The drive of a small toy car needs its intermediate gear. It takes the motor's pinion down 4:1 and drives the axle's gear, again at 4:1.

It turns on a fixed 2 mm steel pin between two plastic walls 10.9 mm apart. Datum is the wall on the motor's side. The motor's pinion has 10 teeth and lies 0.7 to 5.7 mm from it; the axle's gear has 40 teeth and lies 5.7 to 9.2 mm from it. Both are nylon, module 0.6, 20°, on centres 15 mm from the pin. The motor's pinion is shifted out by 0.3 module; the axle's gear is shifted in by 0.3 module, and its teeth are 0.12 mm thinner for backlash. The 3.5 mm axle runs past on the second centre, so keep within 13 mm of the pin. Input is 0.0052 N m at stall, and the gear turns at up to 2450 rpm, greased. 60,000 a year.

The ratios fix the teeth: a 40-tooth wheel for the motor's pinion and a 10-tooth pinion for the axle's gear, moulded in one piece so that no joint has to carry the torque. Acetal runs well on steel and against nylon.

The wheel is 3 mm wide and lies wholly within the motor pinion's width. At 24.8 mm across it clears the axle. The pinion is 6 mm long and covers the axle gear's full 3.5 mm. At stall its teeth carry 0.0052 x 4 x 0.9/0.003 = 6.2 N, about 10 MPa with a form factor of 0.3.

With ten teeth the pinion would be badly undercut, so it is shifted out by 0.3 module and the wheel in by as much.

A 5 mm hub, 1.5 mm long, holds the wheel's web off the wall, so the gate's mark on the web can't rub. The bore is 2.1 mm, and 0.2 mm of play is left at each end.

The model, in CadQuery:

```python
"""Drive gear. z = 0 is the wheel's face on the motor's side, 1.7 mm from the datum wall; z runs away from that wall."""

import math
import cadquery as cq

RIB_DRAFT = 0.6
COARSE = 0.6
PINION_TEETH = 10
SHIFT = 0.3
BACKLASH = 0.12
PIN_D = 2
END_PLAY = 0.2
GEAR_FIT = 0.1  # on steel pins: with all play taken up, each mesh keeps a contact ratio over 1.1
BIG_TEETH = 40
COARSE_WHEEL_W = 3
DRIVE_ROOM_Y = (-26.7, -15.8)
DRIVE_GEAR_HUB = 1.5
HUB_D = 5


def polar(r, degrees):
    return r * math.cos(math.radians(degrees)), r * math.sin(math.radians(degrees))


def slope(degrees):
    return math.tan(math.radians(degrees))


def teeth(module, count, z0):
    shift, backlash = (SHIFT, 0) if count == PINION_TEETH else (-SHIFT, BACKLASH)
    pitch, pressure = module * count / 2, math.radians(20)
    base, tip, root = pitch * math.cos(pressure), pitch + module * (1 + shift), pitch - module * (1.25 - shift)
    involute = lambda a: math.tan(a) - a
    half = lambda r: math.degrees((module * (math.pi / 2 + 2 * shift * math.tan(pressure)) - backlash) / (2 * pitch) + involute(pressure) - involute(math.acos(min(base / r, 1))))
    at = lambda r, side, k: polar(r, k * 360 / count + side * half(r))
    middle = (base + tip) / 2

    outline = cq.Workplane("XY", origin=(0, 0, z0)).moveTo(*at(root, -1, 0))
    for k in range(count):
        if k > 0:
            outline = outline.lineTo(*at(root, -1, k))
        outline = (
            outline.lineTo(*at(base, -1, k))
            .threePointArc(at(middle, -1, k), at(tip, -1, k))
            .lineTo(*at(tip, 1, k))
            .threePointArc(at(middle, 1, k), at(base, 1, k))
            .lineTo(*at(root, 1, k))
        )
    return outline.close()


length = DRIVE_ROOM_Y[1] - DRIVE_ROOM_Y[0] - 2 * END_PLAY - DRIVE_GEAR_HUB

wheel = teeth(COARSE, BIG_TEETH, 0).extrude(COARSE_WHEEL_W)
pinion = teeth(COARSE, PINION_TEETH, COARSE_WHEEL_W).extrude(length - COARSE_WHEEL_W)
hub = cq.Workplane(
    obj=cq.Solid.makeCone(
        HUB_D / 2,
        HUB_D / 2 - DRIVE_GEAR_HUB * slope(RIB_DRAFT),
        DRIVE_GEAR_HUB,
        cq.Vector(0, 0, 0),
        cq.Vector(0, 0, -1),
    )
)
bore = cq.Workplane("XY").circle((PIN_D + GEAR_FIT) / 2).extrude(20, both=True)

result = wheel.union(pinion).union(hub).cut(bore)
```
